A pallet of 1500 kg rests on two long decks of a rail cart, and your part is the structure of one deck. Datum is the middle of its top face; x runs lengthwise and +y inboard. Two lift heads, each 124 mm long, carry it from below at x = ±266, with M8 screws at y = 5 and 55. A tread plate 178 mm wide lies on top, held by M3 screws at x = ±163 and ±490, y = ±42.5. The pallet's three cross boards press with about 2.5 kN each, at x = 0 and ±450. With the deck down, wheels of 125 mm stand with their axes at x = ±414, 85.5 mm below the top, and fill y = -35 to -85, their caps to -89. Frame members then lie 51 mm below the top on the inboard side. At both ends the frame has flanges, which begin at x = ±508 and then lie 8 mm below the top. Stay between y = -105 and 93. The deck rises 45 mm. Two per cart make 600 a year.

The outer boards hang 122 mm beyond the lift heads' ends and bend the deck there by 2.45 kN x 122 mm = 300 N m. A flat 5 mm plate, 178 mm wide, would see about 400 MPa. Folding its edges down brings that to about 50.

So it is a channel of 5 mm S355, 1006 mm long, laser cut and bent twice. The outer skirt is 55 mm deep. The inner one is 48, which keeps it 3 mm above the frame's members when the deck is down.

The outer skirt stands where the wheels' outer faces are, so it has an arch over each. Their radius of 71 mm clears the tyre by 8.5 mm and lets a wheel be drawn off sideways with the deck in place. The arches' corners are blended by 10 mm, so that no sharp point meets a hand. The arches are cut after bending, by a five-axis laser: their tops lie 14.5 mm below the deck's top, only 2 mm from the bend, and in a flat blank they would lie over the die's open V and be pulled out of shape.

The M8 holes are countersunk so that no screw head reaches the pallet, and eight M3 threads hold the tread.

The model, in CadQuery:

```python
"""Deck beam."""

import cadquery as cq

CLEAR = {3: 3.4, 4: 4.5, 5: 5.5, 6: 6.6, 8: 9, 10: 11, 12: 13.5}
SINK = 2.24  # countersink over the thread's diameter, ISO 10642
AXLE_X, AXLE_Z = 414, 85.5
HEAD_X = 266
HEAD_SCREW_Y = (360, 410)
DECK_Y, DECK_W, DECK_L, DECK_T, BEAM_TOP = 415, 178, 1006, 5, 171
SKIRT_H, SKIRT_BEND, ARCH_R, ARCH_BLEND = 55, 7.5, 71, 10
INNER_SKIRT_H = 48
TREAD_SCREW_X, TREAD_SCREW_Y = (-490, -163, 163, 490), 42.5


def mirrored(*values):
    return [s * v for v in values for s in (-1, 1)]


HEAD_M8 = [(0, DECK_Y - y) for y in HEAD_SCREW_Y]
DECK_SCREWS = [(x, y) for x in mirrored(HEAD_X) for _, y in HEAD_M8]
TREAD_SCREWS = [(x, y) for x in TREAD_SCREW_X for y in mirrored(TREAD_SCREW_Y)]

half = DECK_W / 2
inner = SKIRT_BEND
outer = SKIRT_BEND + DECK_T

beam = (
    cq.Workplane("YZ")
    .moveTo(half, -INNER_SKIRT_H)
    .lineTo(half, -outer)
    .tangentArcPoint((-outer, outer), relative=True)
    .lineTo(-half + outer, 0)
    .tangentArcPoint((-outer, -outer), relative=True)
    .lineTo(-half, -SKIRT_H)
    .lineTo(-half + DECK_T, -SKIRT_H)
    .lineTo(-half + DECK_T, -outer)
    .tangentArcPoint((inner, inner), relative=True)
    .lineTo(half - outer, -DECK_T)
    .tangentArcPoint((inner, -inner), relative=True)
    .lineTo(half - DECK_T, -INNER_SKIRT_H)
    .close()
    .extrude(DECK_L / 2, both=True)
)

arches = (
    cq.Workplane("XZ", origin=(0, -half, 0))
    .pushPoints([(x, AXLE_Z - BEAM_TOP) for x in mirrored(AXLE_X)])
    .circle(ARCH_R)
    .extrude(-DECK_T)
)
beam = beam.cut(arches)
beam = beam.edges("|Y and <Z and (not (<X or >X))").fillet(ARCH_BLEND)
beam = beam.edges("|Y and <Z and (<X or >X)").fillet(2)

beam = (
    beam.copyWorkplane(cq.Workplane("XY"))
    .pushPoints(DECK_SCREWS)
    .cskHole(CLEAR[8], SINK * 8, 90)
    .copyWorkplane(cq.Workplane("XY"))
    .pushPoints(TREAD_SCREWS)
    .hole(3)
)

result = beam
```
